Please design the toothed pulley at the top of a pool robot's track. One side is driven and the other idles, with the same part on both: 40,000 a year.

Datum: the outer face of the chassis bearing, x outward along the axis.
- Chassis bearing: plain hole, 24.3 mm, from x -6.9 to 0, its outer edge chamfered 0.7 mm at 45°.
- Fixed pin from outside: 9.25 mm at its tip, from x 16.3 to 28.3, where a side frame begins.
- Drive: a steel hexagon, 17 mm across flats, from x -17.2 to 12.8. Its inner end may run 0.8 mm off centre.
- Track: x 3.3 to 24.3, tooth pitch 13.6 mm, band 3.5 mm thick, teeth 2.8 mm high. It must not walk inward.

At 66 rpm the track must move at about 12.5 m/min. Torque is 3.5 N m, 7.5 at stall. It runs in chlorinated water with grit, without grease.

Track speed sets the tooth count: 14 × 13.6 mm × 66 rpm is 12.6 m/min. That puts the band's middle at 30.3 mm radius, where 3.5 N m pulls 115 N and a stall 247 N.

The part runs directly on plastic in water, so it is moulded in acetal and needs no separate bushes. Its 24 mm journal turns in the chassis, and a 9.5 mm bore turns on the outer pin. The track pulls between the two supports.

The hexagon socket is snug only at its floor. From there it widens by 1.8° a side toward the mouth, so the steel hexagon can rock toward a shaft that is off centre. The same taper frees the mould's core. 30 mm × tan 1.8° lets the hexagon's inner end move 0.94 mm, where 0.8 mm is asked for; a taper of 1.2° would give 0.63 mm, 0.17 mm short. The 1.8° taper leaves 1.4 mm of wall between the socket's corners and the journal, behind its chamfer.

A flange 2 mm above the band's middle line stops the track walking inward. The teeth stand on a thin rim joined to the hub by a web, which keeps the sections even.

The model, in CadQuery:

```python
"""Pulley, built about z, which points outward as the brief's x does; the brief's x = 0 lies at z = 167.2."""

import math
import cadquery as cq

CORNER_R, ROOT_R = 1.4, 0.8  # inside corners: between two walls, and at the roots of ribs, teeth and bosses
TRACK_X = 170.5
BAND = 3.5
TOOTH_H = 2.8
PITCH, PULLEY_TEETH = 13.6, 14
PULLEY_R = PULLEY_TEETH * PITCH / math.tau
FLANGE_X = 192.2
JOURNAL_D = 24
PULLEY_PIN = 9.5
FRAME_X = 195.5
TUB_X = 162
TONGUE_X = (150, 158)
ADAPTER_AF = 17
ADAPTER_L = 30


def tan(degrees):
    return math.tan(math.radians(degrees))


def turn(*profile):
    """A profile of (r, z) corners revolved about z."""
    return cq.Workplane("XZ").polyline(profile).close().revolve(360, (0, 0, 0), (0, 1, 0))


def hexagon(flats, root, tip, draft):
    depth = tip - root
    across_corners = (flats + 2 * depth * tan(draft)) / math.cos(math.pi / 6)
    return cq.Workplane("XY", origin=(0, 0, root)).polygon(6, across_corners).extrude(depth, taper=draft)


def toothed_rim(r, teeth, start, end):
    """A drafted rim with narrow teeth, for the track's middle line at radius r."""
    tip = r - BAND / 2
    root = tip - TOOTH_H - 0.2
    rim = turn((root - 2.4, start), (root, start), (root - 0.22, end), (root - 2.15, end))
    tooth = (
        cq.Workplane("XY", origin=(0, 0, start))
        .polyline([(root - 1, -2), (tip + 0.05, -1.35), (tip + 0.05, 1.35), (root - 1, 2)])
        .close()
        .extrude(end - start, taper=0.55)
    )
    for k in range(teeth):
        rim = rim.union(tooth.rotate((0, 0, 0), (0, 0, 1), k * 360 / teeth))
    return rim


def is_ring(edge, r, z):
    """Whether an edge is the circle of radius r about z at that height."""
    return edge.geomType() == "CIRCLE" and abs(edge.radius() - r) < 0.05 and abs(edge.Center().z - z) < 0.01


PULLEY_X = (TUB_X - 1.5, TONGUE_X[0] + ADAPTER_L, FRAME_X - 0.5)  # inner end, web, outer end
RIM_ROOT = PULLEY_R - BAND / 2 - TOOTH_H - 0.2
FLANGE_BACK, FLANGE_FRONT = TRACK_X - 2.9, TRACK_X - 0.4


def is_tooth_root(edge):
    """The feet of the rim and teeth on the flange, and the teeth's roots along the rim."""
    middle = edge.Center()
    r = math.hypot(middle.x, middle.y)
    on_flange = abs(middle.z - FLANGE_FRONT) < 0.01
    along_rim = r < RIM_ROOT + 0.5 and FLANGE_FRONT < middle.z < FLANGE_X - 1
    return r > RIM_ROOT - 0.8 and (on_flange or along_rim)


def make_pulley():
    inner, web, outer = PULLEY_X
    pulley = turn(
        (0, inner),
        (JOURNAL_D / 2 - 0.6, inner),
        (JOURNAL_D / 2 - 0.1, inner + 0.6),
        (JOURNAL_D / 2, FLANGE_BACK),
        (PULLEY_R + 2, FLANGE_BACK),
        (PULLEY_R + 1.9, FLANGE_FRONT),
        (JOURNAL_D / 2 + 0.3, FLANGE_FRONT),
        (JOURNAL_D / 2, web + 2.5),
        (PULLEY_PIN / 2 + 2.6, web + 2.5),
        (PULLEY_PIN / 2 + 2.4, outer),
        (0, outer),
    )
    pulley = pulley.union(toothed_rim(PULLEY_R, PULLEY_TEETH, TRACK_X - 1.4, FLANGE_X))
    pulley = (
        pulley.edges()
        .filter(lambda e: is_tooth_root(e) or is_ring(e, JOURNAL_D / 2, FLANGE_BACK))
        .fillet(ROOT_R)
    )
    pulley = (
        pulley.edges()
        .filter(
            lambda e: is_ring(e, JOURNAL_D / 2 + 0.3, FLANGE_FRONT)
            or is_ring(e, RIM_ROOT - 2.4, FLANGE_FRONT)
            or is_ring(e, PULLEY_PIN / 2 + 2.6, web + 2.5)
        )
        .fillet(CORNER_R)
    )
    pulley = pulley.cut(hexagon(ADAPTER_AF, inner - 0.1, web + 0.2, 1.8))  # snug at its floor only: the steel hexagon can rock, by 0.94 at its inner end, and follows a shaft that is 0.8 off centre
    floor, mouth = web + 2.7, outer + 0.1
    pin_bore = turn(
        (0, floor),
        (PULLEY_PIN / 2, floor),
        (PULLEY_PIN / 2 + (mouth - floor) * tan(0.5), mouth),
        (0, mouth),
    )
    return pulley.cut(pin_bore)


result = make_pulley()
```
